- In a microscope's two lamp houses, three vented walls are to be shielded: the arc house's floor and roof, and the halogen house's roof. One baffle inside each wall lets air through but no direct lamp light.
- Datum: the wall's inner face, at the centre of its vents. The slots cover 53 mm across by 55 mm along.
- Two round standoffs, 4.2 mm in diameter and 10 mm long, stand on the wall 35 mm either side of centre, along the length. They are pressed into the baffle, and M3 screws from outside hold them.
- The lamps give 100 W, 66 to 113 mm from the wall.
- Room: 73 mm across between the screw bosses, 93 mm between the end walls, 48 mm out from the vented wall. The arc house's side walls stand farther out, 52.5 and 50.5 mm from the centre.
- On the arc house's floor, the baffle also catches splinters of a burst burner. The burner's clamp hangs 23 mm above that floor and is drawn out lengthways.
- 1,200 a year.

Three walls need the same thing, so one folded channel serves all of them, upright as a tray or inverted as a hood. It is laser cut from 1.5 mm 5052 sheet, which takes the 1.5 mm inside bends, and is anodised black to absorb stray light.

The standoffs must be self-clinching ones, whose heads are pressed into the sheet; a plain round one would have no grip in its 4.2 mm hole. They end flush with the sheet's lamp side, which leaves 10 − 1.5 = 8.5 mm for air. At 71 × 87 mm the sheet laps the slots by (71 − 53) / 2 = 9 mm across and 16 mm along. A ray that just passes its edge is heading outward, away from the slots.

The sides are 36 mm high overall. They shade the house's side walls next to the vents, which would otherwise reflect light into the gap, and they hold splinters on the floor. They end 44.5 mm from the wall, inside the 48 mm allowed.

The ends stay open, because sides of that height there would block the burner's clamp. The 3 mm gaps at the end walls can still pass small splinters.

Beside the tray, the arc house leaves wider gaps of 52.5 − 35.5 = 17 mm and 50.5 − 35.5 = 15 mm. Large splinters can fall through these, and a burst can drive them under the sheet and out through the 4 mm slots. The hood under the arc house's roof leaves like gaps, so a burst can throw splinters out there too. Before the baffle is made, the slots in both walls need a cover: a 71 × 87 mm piece of stainless steel mesh with 1 mm openings, clamped between the wall and the standoffs. Each standoff needs a 7 mm M3 washer on the mesh, because its own 4.2 mm end hardly overlaps the screw's hole. Mesh and washer, 0.5 mm each, move the ends of the sides to 44.5 + 1 = 45.5 mm from the wall, still inside the 48 mm. With 0.25 mm wire the mesh leaves (1 / 1.25)² = 64% of the slots' area open, so the house's temperature must be measured with both pieces in place.

The model, in OpenSCAD:

```openscad
// Lamp baffle. Stands between a lamp and its vents, so that no direct ray gets out; under the burner it is a tray for splinters.
// Drawn as a hood: z = 0 is the sheet's lamp side, and the wall's inner face, the brief's datum, lies at z = 10.

$fn = 96;

BAFFLE_HALF = 35.5;
BAFFLE_LENGTH = 87;
BAFFLE_LEG = 36;
BAFFLE_SHEET = 1.5;
BAFFLE_POSTS = [[0, -35], [0, 35]];
POST_HOLE = 4.2;
eps = 0.01;

// The channel's outline, a wall's thickness in from the outside, with its top corners rounded.
module outline(wall, low) {
    x = BAFFLE_HALF - wall;
    top = BAFFLE_SHEET - wall;
    r = 2 * BAFFLE_SHEET - wall;
    hull() {
        for (side = [-1, 1])
            translate([side * (x - r), top - r]) circle(r);
        translate([-x, low]) square([2 * x, 1]);
    }
}

difference() {
    rotate([90, 0, 0])
        linear_extrude(BAFFLE_LENGTH, center = true)
            difference() {
                outline(0, BAFFLE_SHEET - BAFFLE_LEG);
                outline(BAFFLE_SHEET, BAFFLE_SHEET - BAFFLE_LEG - eps);
            }
    for (post = BAFFLE_POSTS)
        translate([post[0], post[1], -eps])
            cylinder(d = POST_HOLE, h = BAFFLE_SHEET + 2 * eps);
}
```
